This is the middle third of a servo case, 50,000 a year. Datum: centre of the base, x toward the lead, z up, in mm. Covers close it at z=4.3 and z=25 on a 41x20 outline; four 2mm screws run through at (±17.9, ±7.4).

Motor at x=-9.55: 17x16.5, face at z=22, boss 6x1, M1.6 screws at y=±5.5, 1.5 index hole at x=-15.05; pinion 3.9 across up to z=25.9. Above it, a 1.5 pin starts at z=26.8; its gear rests at z=30.2 and has a 7.5 bore below.

At x=-0.55: a 3.5x1.6 bush, top at z=24.4, and a 15.3 wheel over it.

At x=10.2: a bearing of bore 6, z=26.3 to 29.3, loaded sideways by 160 N; below it a potentiometer, face at z=19, neck 5x3.8, shaft 3, screws 1.7 at y=±6.

The board's top is at z=4.3, with 1.5 holes at (1, 6) and (5.6, -6). Greased, dusty.

Three gear axes and a motor must keep their centres, so one moulding carries them all. Glass-filled nylon is stiff enough with 1.1 mm walls, and the walls are drafted by half a degree.

A deck from z = 22 to 24 divides the room: motor, potentiometer and board below, gears above. The short pin shares the motor's axis, so a bridge spans the motor pinion and carries a post for the pin. The bridge is open on the side where the wheel meshes. Four crush ribs grip the pin in a seat 3.4 mm deep.

A hollow boss carries the bearing on eight crush ribs; its 3.8 mm bore passes the potentiometer's shaft. The wheel's path shaves one side of it. Counted that thin all round, its root sees 160 N x 3.8 mm = 608 N mm, about 45 MPa.

A 1.42 mm peg enters the motor's index hole, so the motor goes in only one way round. Two pegged posts, tied to the side walls, locate the board.

The part in CadQuery (millimetres):

```python
"""Middle case."""

from math import copysign, radians, sin, tan
import cadquery as cq

LENGTH, WIDTH, CORNER_R, WALL = 41, 20, 0.7, 1.1
LOW_SEAM, TOP_SEAM = 4.3, 25
DRAFT = 0.5
LIP, LIP_H, LIP_PLAY = 0.8, 0.8, 0.05  # lips inside both seams
SCREW_X = 17.9
SCREW_Y = 7.4
SCREW_HOLE = 2.2
LEAD_IN, BORE_CHAMFER = 0.3, 0.15
DECK_LOW, DECK_TOP, POST_R = 22, 24, 2.45
POCKET_WALL, POCKET_H, POCKET_SPAN = 0.9, 9, 100
BRIDGE_D, BRIDGE_BORE, BRIDGE_ROOM, BRIDGE_TOP = 7, 4.6, 26.2, 27.4
PIN_BOSS_D, SHORT_POST_D, TIE_W = 5.6, 3.8, 0.8
RUN_PLAY, PASS_PLAY = 0.25, 0.08  # wheel 1 runs between the bridge and the hollow boss, and only passes the post on its way in
HOLLOW_BOSS_D, HOLLOW_BORE = 7, 3.8
PEGS, PEG_POST_D, PEG_D, PEG_L = [(1, 6), (5.6, -6)], 2, 1.45, 2.1  # they locate the board, and enter it before tabs and legs do
COVER_POST_R = 2.05
MOTOR_PINION_TEETH = 10
WHEEL_1_MODULE, WHEEL_1_TEETH, WHEEL_1_SHIFT = 0.3, 50, -0.45
PINION_3_TEETH = 10
OUTPUT_MODULE, OUTPUT_TEETH = 0.5, 33
OUTPUT_X = 10.2
MIDDLE_X = OUTPUT_X - OUTPUT_MODULE * (OUTPUT_TEETH + PINION_3_TEETH) / 2
MOTOR_X = MIDDLE_X - WHEEL_1_MODULE * (WHEEL_1_TEETH + MOTOR_PINION_TEETH) / 2
LONG_PIN_BUSH_D, SHORT_PIN_D = 3.5, 1.5
BUSH_L = 1.6
LOW_BUSH_Z = 22.8
PINION_1_Z = LOW_BUSH_Z + BUSH_L
PINION_2_Z = 30.2
SHORT_PIN_Z, PIN_RIBS, PIN_GRIP = 26.8, 4, 0.025  # crush ribs grip the short pin's foot
OUTPUT_Z = 26.3
BEARING_BORE = 6
BEARING_W = 3
SEAT_RIBS, SEAT_RIB_D, SEAT_PLAY, SEAT_GRIP = 8, 0.8, 0.03, 0.05  # in the mouldings, crush ribs grip each standing ring, and the wall behind them takes its load
MOTOR_D = 17
MOTOR_BOSS_D = 6
MOTOR_BOSS_H = 1
MOTOR_SCREW_Y = 5.5
MOTOR_SCREW_D = 1.6
INDEX_X, INDEX_D, INDEX_H = -5.5, 1.5, 0.8  # a peg in the can's index hole lets the motor in one way round only, which fixes its polarity
POT_Z = 19
POT_BUSH_D = 5
POT_BUSH_H = 3.8
POT_SCREW_Y, POT_SCREW_D, POT_SCREW_L, POT_BOSS_D = 6, 1.7, 4, 3.4
CORNERS = [(sx * SCREW_X, sy * SCREW_Y) for sx in (-1, 1) for sy in (-1, 1)]
HOLLOW_TOP = OUTPUT_Z + BEARING_W - 0.2


def lean(height, angle=DRAFT):
    return height * tan(radians(angle))


def plan(z, inset=0.0):
    """The case's outline at height z."""
    outline = cq.Sketch().rect(LENGTH - 2 * inset, WIDTH - 2 * inset).vertices().fillet(CORNER_R)
    return outline.moved(cq.Location((0, 0, z)))


def room_plan(z, inset, post_r, radius=0.6):
    """The floor plan inside the walls and between the corner posts."""
    x, y = LENGTH / 2 - inset, WIDTH / 2 - inset
    u, v = SCREW_X - post_r, SCREW_Y - post_r
    points = [(x, -v), (x, v), (u, v), (u, y), (-u, y), (-u, v), (-x, v),
              (-x, -v), (-u, -v), (-u, -y), (u, -y), (u, -v), (x, -v)]
    room = (
        cq.Sketch()
        .polygon(points)
        .vertices("not(<X or >X or <Y or >Y)")
        .fillet(post_r)
        .reset()
        .vertices("<X or >X or <Y or >Y")
        .fillet(radius)
    )
    return room.moved(cq.Location((0, 0, z)))


def turned(x, points):
    """A round body about the upright axis at x, from (radius, height) points."""
    return cq.Workplane("XZ", origin=(x, 0, 0)).polyline(points).close().revolve(360, (0, 0), (0, 1))


def cone(d, height, root, angle=DRAFT):
    """A drafted boss or hole that is d across at its root and stands up, or hangs down if its height is negative."""
    h = abs(height)
    return cq.Solid.makeCone(d / 2, d / 2 - lean(h, angle), h, cq.Vector(*root), cq.Vector(0, 0, copysign(1, height)))


def mouth(d, root, size=LEAD_IN):
    """The lead-in of a hole that is entered from below, or from above if its size is negative."""
    return cone(d + 2 * abs(size), size, root, 45)


def wheel_1_room(play):
    """What gear 1 sweeps on its way down the middle pin."""
    tip_d = WHEEL_1_MODULE * (WHEEL_1_TEETH + 2 + 2 * WHEEL_1_SHIFT)
    return cone(tip_d + 2 * play, PINION_2_Z - DECK_TOP, (MIDDLE_X, 0, DECK_TOP), -DRAFT)


height = TOP_SEAM - LOW_SEAM
case = cq.Workplane().placeSketch(plan(LOW_SEAM), plan(TOP_SEAM, lean(height))).loft()

# lip for the top cover, and the sunk gear deck inside it
inner = WALL + LIP_PLAY
case = case.union(
    cq.Workplane().placeSketch(room_plan(TOP_SEAM, inner, COVER_POST_R + LIP_PLAY, 1.1)).extrude(LIP_H)
).cut(
    cq.Workplane().placeSketch(room_plan(DECK_TOP, inner + LIP, COVER_POST_R + LIP_PLAY + LIP, 0.3)).extrude(3)
)

# room for motor, potentiometer and board
taper = lean(DECK_LOW - LOW_SEAM)
case = case.cut(
    cq.Workplane()
    .placeSketch(
        room_plan(LOW_SEAM, WALL, POST_R - taper, 0.2 + taper),
        room_plan(DECK_LOW, WALL + taper, POST_R, 0.2),
    )
    .loft()
)

# motor pocket: a curved wall opposite the two corner posts
r = MOTOR_D / 2 + 0.1
wall = [(r, DECK_LOW), (r + POCKET_WALL + 2 * lean(POCKET_H), DECK_LOW),
        (r + POCKET_WALL + lean(POCKET_H), DECK_LOW - POCKET_H), (r + lean(POCKET_H), DECK_LOW - POCKET_H)]
reach = r * sin(radians(POCKET_SPAN / 2))
span = (
    cq.Workplane("YZ", origin=(MOTOR_X, 0, 0))
    .polyline([(-reach, DECK_LOW), (1 - reach, DECK_LOW - POCKET_H), (reach - 1, DECK_LOW - POCKET_H), (reach, DECK_LOW)])
    .close()
    .extrude(MOTOR_D)
)
case = case.union(turned(MOTOR_X, wall).intersect(span))
index_peg = (
    cq.Workplane(origin=(MOTOR_X + INDEX_X, 0, DECK_LOW - INDEX_H))
    .circle(INDEX_D / 2 - 0.04)
    .extrude(INDEX_H)
    .faces("<Z")
    .edges()
    .chamfer(LEAD_IN)
)
case = case.union(index_peg)

# hollow boss for the lower bearing, with its crush ribs
bore, top = BEARING_BORE / 2, HOLLOW_TOP
hollow_boss = (
    cq.Workplane(origin=(OUTPUT_X, 0, OUTPUT_Z))
    .circle(bore - SEAT_PLAY / 2)
    .extrude(top - OUTPUT_Z)
    .polarArray(bore + (SEAT_GRIP - SEAT_RIB_D) / 2, 180 / SEAT_RIBS, 360, SEAT_RIBS)
    .circle(SEAT_RIB_D / 2)
    .extrude(top - OUTPUT_Z)
    .cut(turned(OUTPUT_X, [(bore - LEAD_IN, top), (bore + LEAD_IN, top - 3 * LEAD_IN), (bore + LEAD_IN, top)]))
    .union(cone(HOLLOW_BOSS_D, OUTPUT_Z - DECK_TOP, (OUTPUT_X, 0, DECK_TOP)))
)
case = case.union(hollow_boss)

# bridge over the motor pinion, open toward gear 1, with the post that the short pin is pressed into
case = (
    case.union(cone(BRIDGE_D, BRIDGE_TOP - DECK_TOP, (MOTOR_X, 0, DECK_TOP)))
    .cut(wheel_1_room(RUN_PLAY))
    .union(cone(SHORT_POST_D, PINION_2_Z - DECK_TOP, (MOTOR_X, 0, DECK_TOP)))
    .cut(cone(BRIDGE_BORE, BRIDGE_ROOM - DECK_LOW, (MOTOR_X, 0, DECK_LOW)))
    .cut(cq.Workplane(origin=(MOTOR_X, 0, DECK_LOW)).circle(MOTOR_BOSS_D / 2 + 0.025).extrude(MOTOR_BOSS_H + 0.1))
    .cut(mouth(MOTOR_BOSS_D + 0.05, (MOTOR_X, 0, DECK_LOW)))
    .cut(wheel_1_room(PASS_PLAY))
)
pin_seat = (
    cq.Workplane(origin=(MOTOR_X, 0, SHORT_PIN_Z))
    .circle((SHORT_PIN_D + SEAT_PLAY) / 2)
    .extrude(PINION_2_Z - SHORT_PIN_Z)
    .polarArray((SHORT_PIN_D + SEAT_RIB_D - PIN_GRIP) / 2, 180 / PIN_RIBS, 360, PIN_RIBS)
    .circle(SEAT_RIB_D / 2)
    .cutBlind(PINION_2_Z - SHORT_PIN_Z)
)
motor_screws = (
    cq.Workplane(origin=(MOTOR_X, 0, DECK_LOW))
    .pushPoints([(0, -MOTOR_SCREW_Y), (0, MOTOR_SCREW_Y)])
    .circle(MOTOR_SCREW_D / 2 + 0.1)
    .extrude(DECK_TOP - DECK_LOW)
)
case = case.cut(pin_seat).cut(mouth(SHORT_PIN_D - 0.1, (MOTOR_X, 0, PINION_2_Z), -0.2)).cut(motor_screws)

# seat of the middle pin's bush
case = (
    case.union(cone(PIN_BOSS_D, PINION_1_Z - DECK_TOP, (MIDDLE_X, 0, DECK_TOP), 10))
    .cut(cq.Workplane(origin=(MIDDLE_X, 0, LOW_BUSH_Z)).circle(LONG_PIN_BUSH_D / 2).extrude(BUSH_L))
    .cut(mouth(LONG_PIN_BUSH_D, (MIDDLE_X, 0, PINION_1_Z), -BORE_CHAMFER))
)

# the potentiometer's seat, and the way for its shaft
seat, floor = POT_BUSH_D / 2 + 0.025, POT_Z + POT_BUSH_H + 0.1
way = [(0, DECK_LOW), (seat + 0.3, DECK_LOW), (seat, DECK_LOW + 0.3), (seat, floor), (HOLLOW_BORE / 2 + 0.06, floor), (HOLLOW_BORE / 2, top), (0, top)]
case = case.cut(turned(OUTPUT_X, way))

# screw bosses for the potentiometer, tied to the side walls
reach = WIDTH / 2 - WALL / 2
for side in (-1, 1):
    tie = cq.Workplane(origin=(OUTPUT_X, side * (POT_SCREW_Y + reach) / 2, POT_Z + 0.3)).box(
        TIE_W, reach - POT_SCREW_Y, DECK_LOW - POT_Z - 0.3, centered=(True, True, False)
    )
    y = side * POT_SCREW_Y
    case = (
        case.union(tie)
        .union(cone(POT_BOSS_D, POT_Z - DECK_LOW, (OUTPUT_X, y, DECK_LOW)))
        .cut(cone(0.85 * POT_SCREW_D, POT_SCREW_L + 0.1, (OUTPUT_X, y, POT_Z)))
        .cut(mouth(0.85 * POT_SCREW_D, (OUTPUT_X, y, POT_Z), BORE_CHAMFER))
    )

# posts with pegs for the board, tied to the side walls
foot = LOW_SEAM + LIP_H + LEAD_IN
half_top = TIE_W / 2 + lean(DECK_LOW - foot)
for x, y in PEGS:
    tie = (
        cq.Workplane("XZ", origin=(x, y, 0))
        .polyline([(-TIE_W / 2, foot), (TIE_W / 2, foot), (half_top, DECK_LOW), (-half_top, DECK_LOW)])
        .close()
        .extrude(-copysign(reach - abs(y), y))
    )
    peg = (
        cq.Workplane(origin=(x, y, LOW_SEAM - PEG_L))
        .circle(PEG_D / 2)
        .extrude(PEG_L)
        .faces("<Z")
        .edges()
        .chamfer(LEAD_IN)
    )
    case = case.union(tie).union(cone(PEG_POST_D, DECK_LOW - LOW_SEAM, (x, y, LOW_SEAM), -DRAFT)).union(peg)

# ways for the case screws
for x, y in CORNERS:
    case = case.cut(cone(SCREW_HOLE + 2 * lean(height), height, (x, y, LOW_SEAM)))

result = case
```
